This ring joins a press column to its mounting disc and turns the pressing force into strain. Heights are from its lower face.
- 70 kN pulls the column up while the disc holds the middle down. Aim for at least 0.6 mV/V from four bonded two-grid gauges, 8 x 10 mm.
- Disc: seat from 72 to 112 mm diameter, 72 mm spigot 4 mm high, eight M10 screws on a 96 mm circle from 22.5°, entering 17 mm, and a 6 mm dowel at 180°.
- Column block: seat at 53 mm height, 140 mm spigot reaching down 4 mm, 6 mm dowel at (42, 62). Four M12 x 150 screws at (±58, ±58) pass up through the 96 mm block and 28 mm into thread.
- It houses a 20 x 56 mm amplifier board with two M3 screws 48 mm apart, and an M12 x 1 socket on +x.
- A 63 mm ram passes through. 300 a year.

Force has to cross one well-defined spring, so the ring is a stiff hub and a stiff rim joined by a thin web. It is turned from quenched and tempered 42CrMo4; the board bay is milled.

The web is 6 mm thick and spans 13 mm, from 112 to 138 mm diameter. Bending at its inner edge is 6 × (70,000 × 13 / 2) / (2π × 56 × 36) = 215 MPa. I estimate 0.66 mV/V, to be tested. Its roots have 2 mm fillets.

The hub stops at 48 mm height, 1 mm short of the block's spigot, so force cannot bypass the web. The M12 heads sink 27 mm, leaving 26 mm of steel under them. The board lies in a 25 mm deep bay in the underside, with 3 mm more behind its middle. A 12 mm wide channel takes the wires from there to the gauges.

The model, in CadQuery:

```python
"""Sensor body."""

import math
import cadquery as cq


def circle_of(diameter, count, first=0):
    """Evenly spaced places on a bolt circle."""
    return [at_angle(diameter / 2, first + 360 * k / count) for k in range(count)]


def at_angle(radius, angle):
    return (radius * math.cos(math.radians(angle)), radius * math.sin(math.radians(angle)))


def corners(x, y):
    return [(x, y), (-x, y), (-x, -y), (x, -y)]


metric = {3: (0.5, 3.4, 6.5, 5.5, 2.5), 4: (0.7, 4.5, 8, 7, 3), 5: (0.8, 5.5, 10, 8.5, 4), 6: (1, 6.6, 11, 10, 5),
          8: (1.25, 9, 15, 13, 6), 10: (1.5, 11, 18, 16, 8), 12: (1.75, 13.5, 20, 18, 10)}
lead_in = 0.6
dowel_d = 6
dowel_hole = 9
flange_d = 210
sensor_t = 53
hub_bore, hub_d, hub_h = 72, 112, 48
hub_circle = 96
hub_bolts = circle_of(hub_circle, 8, 22.5)  # M10
hub_thread = 20
hub_dowel = at_angle(hub_circle / 2, 180)
web_d, web_z, web_t, web_fillet = 138, 20, 6, 2  # the measuring web: 215 MPa and 0.66 mV/V at 70 kN
web_r = (hub_d + web_d) / 4
sensor_pilot_d = 140
bay_x, bay_w, bay_l, bay_r, bay_deep = 85, 22, 60, 6, 25  # room for the amplifier
relief_l, relief_deep, board_thread = 38, 28, 5.5
wire_way_w, wire_way_deep = 12, 17
board_holes = [(0, 24), (0, -24)]
board_screws = [(bay_x + x, y) for x, y in board_holes]  # M3
socket_z, socket_thread, socket_seat, socket_face_d = 18, 12, 104, 20  # M12 x 1
tie_bolts = corners(58, 58)  # M12
front_bolt_sink = 27
column_dowel = (42, 62)


def broken(points):
    """An outline of (r, z); a third number chamfers that corner."""
    out = []
    for k, p in enumerate(points):
        if len(p) == 2:
            out.append(p)
            continue
        for q in (points[k - 1], points[(k + 1) % len(points)]):
            share = p[2] / math.dist(p[:2], q[:2])
            out.append((p[0] + (q[0] - p[0]) * share, p[1] + (q[1] - p[1]) * share))
    return out


def holes(z, places, d, depth):
    """Cutters for holes that start at height z; a positive depth goes up."""
    return cq.Workplane("XY", origin=(0, 0, z)).pushPoints(places).circle(d / 2).extrude(depth)


def tap_drill(size):
    return round(size - metric[size][0] + 0.01, 1)


def drill_depth(size, depth):
    return depth + 3 * metric[size][0]


def tapped(body, z, places, size, depth):
    return (
        body
        .cut(holes(z, places, size, depth))
        .cut(holes(z, places, tap_drill(size), drill_depth(size, depth)))
    )


def counterbored(body, z, places, size, sink, depth):
    return (
        body
        .cut(holes(z, places, metric[size][1], depth))
        .cut(holes(z, places, metric[size][2], sink))
    )


sensor_profile = [(hub_bore / 2, 0, lead_in), (flange_d / 2, 0, lead_in), (flange_d / 2, sensor_t, lead_in), (sensor_pilot_d / 2, sensor_t, lead_in),
                  (sensor_pilot_d / 2, hub_h), (hub_bore / 2, hub_h, lead_in)]


def bay(length, deep):
    return (
        cq.Workplane("XY")
        .center(bay_x, 0)
        .rect(bay_w, length)
        .extrude(deep)
        .edges("|Z")
        .fillet(bay_r)
    )


web_grooves = (
    cq.Sketch()
    .push([(web_r, web_z - sensor_t / 2), (web_r, web_z + web_t + sensor_t / 2)])
    .rect((web_d - hub_d) / 2, sensor_t)
    .reset()
    .vertices()
    .fillet(web_fillet)
)

wire_way = (
    cq.Workplane("XY")
    .center((bay_x + web_r) / 2, 0)
    .slot2D(bay_x - web_r + wire_way_w, wire_way_w)
    .extrude(wire_way_deep)
)

side = cq.Workplane("YZ", origin=(flange_d / 2, 0, socket_z))

part = (
    cq.Workplane("XZ")
    .polyline(broken(sensor_profile))
    .close()
    .revolve(360, (0, 0, 0), (0, 1, 0))
    .cut(cq.Workplane("XZ").placeSketch(web_grooves).revolve(360, (0, 0, 0), (0, 1, 0)))
    .cut(bay(bay_l, bay_deep))
    .cut(bay(relief_l, relief_deep))
    .cut(wire_way)
)
part = tapped(part, bay_deep, board_screws, 3, board_thread)
part = part.cut(side.circle(socket_face_d / 2).extrude(-(flange_d / 2 - socket_seat)))
part = part.cut(side.circle(socket_thread / 2).extrude(-(flange_d / 2 - bay_x)))
part = tapped(part, 0, hub_bolts, 10, hub_thread)
part = counterbored(part, 0, tie_bolts, 12, front_bolt_sink, sensor_t)
part = part.cut(holes(0, [hub_dowel], dowel_d, dowel_hole))
part = part.cut(holes(sensor_t, [column_dowel], dowel_d, -dowel_hole))

result = part
```
